On a toy transmitter each thumb stick needs a cover that moves with it, hides the mechanism and carries the thumb's grip. All heights are from the stick's pivot.

- Stick module's lever: 4 mm diameter with two flats 3 mm apart, top at 13 mm. The flats run 5.5 mm down from the top.
- Case: inside, a spherical surface of 20.9 mm radius about the pivot, with a wall 1.6 mm thick. It has a 26.7 mm square opening with 7.5 mm corner radii.
- Grip: a separate cap, cemented on afterwards from above. Its foot sits at 26 mm and its top at 42 mm. It needs a stem to 37 mm, under 7 mm across.
- Circuit board: 7 mm below the pivot.

The stick tilts 28° each way about both axes, and this part must provide the stop against the opening's edge. A thumb may push 10 N at the top of the grip. Make 400,000 a year.

The cover is a spherical cap of 20.5 mm radius, so it keeps 0.4 mm from the case at any tilt. ABS moulds it with a 1.2 mm wall and takes the cement for the grip.

The stop sets the stem. At 28° the opening's upper edge lies 3.3 mm from the stick's axis, so the stem is about 6.7 mm thick there. Above 26 mm it steps down to about 6 mm and tapers to 5.8 mm, which gives the grip a shoulder. A 10 N push bends the step by 160 N mm, about 8 MPa.

Under the cap, a socket 5 mm deep presses on the lever's flats with 0.05 mm, so the cover cannot turn.

The skirt ends 7.4 mm above the pivot. At full tilt along one axis it still covers the middle of the opposite edge. Slivers open toward the rounded corners, and a wider gap on the diagonal.

The part in build123d (millimetres):

```python
"""Stick dome."""

import math
from functools import cache
from build123d import *

PRESS = 0.05
DOME_R = 20.5
DOME_T = 1.2
DOME_SKIRT = 7.4
STEM_D = 6.6
STEM_TOP = 37
TIP_Z = 26
LEVER_D, LEVER_FLAT, LEVER_TOP = 4, 3, 13
BASE = (Align.CENTER, Align.CENTER, Align.MIN)


def tan(degrees):
    return math.tan(math.radians(degrees))


def post(d, tip, root, draft=0.7, mode=Mode.ADD):
    """A round boss or cored hole along z: d across at its tip, wider toward its root."""
    height = abs(root - tip)
    radii = (d / 2, d / 2 + height * tan(draft))
    with Locations((0, 0, min(tip, root))):
        if draft:
            Cone(*(radii if root > tip else radii[::-1]), height, align=BASE, mode=mode)
        else:
            Cylinder(d / 2, height, align=BASE, mode=mode)


@cache
def make_stick_dome():
    """Origin at the stick's pivot. Its socket takes the module's flatted lever."""
    with BuildPart() as p:
        with BuildSketch(Plane.XZ):
            Circle(DOME_R)
            Circle(DOME_R - DOME_T, mode=Mode.SUBTRACT)
            Polygon((0, DOME_SKIRT), (30, DOME_SKIRT), (30, 30), (0, 30), align=None, mode=Mode.INTERSECT)
        revolve(axis=Axis.Z)
        post(STEM_D, LEVER_TOP - 5, DOME_R - 1)
        post(STEM_D, TIP_Z, DOME_R - 1, 0.5)
        post(STEM_D - 0.8, STEM_TOP, TIP_Z, 0.5)
        with BuildSketch(Plane.XY.offset(LEVER_TOP)):
            Circle((LEVER_D - PRESS) / 2)
            Rectangle(LEVER_D, LEVER_FLAT - PRESS, mode=Mode.INTERSECT)
        extrude(amount=-5, mode=Mode.SUBTRACT)
        post(2.2, STEM_TOP - 3, LEVER_TOP, 0.7, Mode.SUBTRACT)
    return p.part


result = make_stick_dome()
```
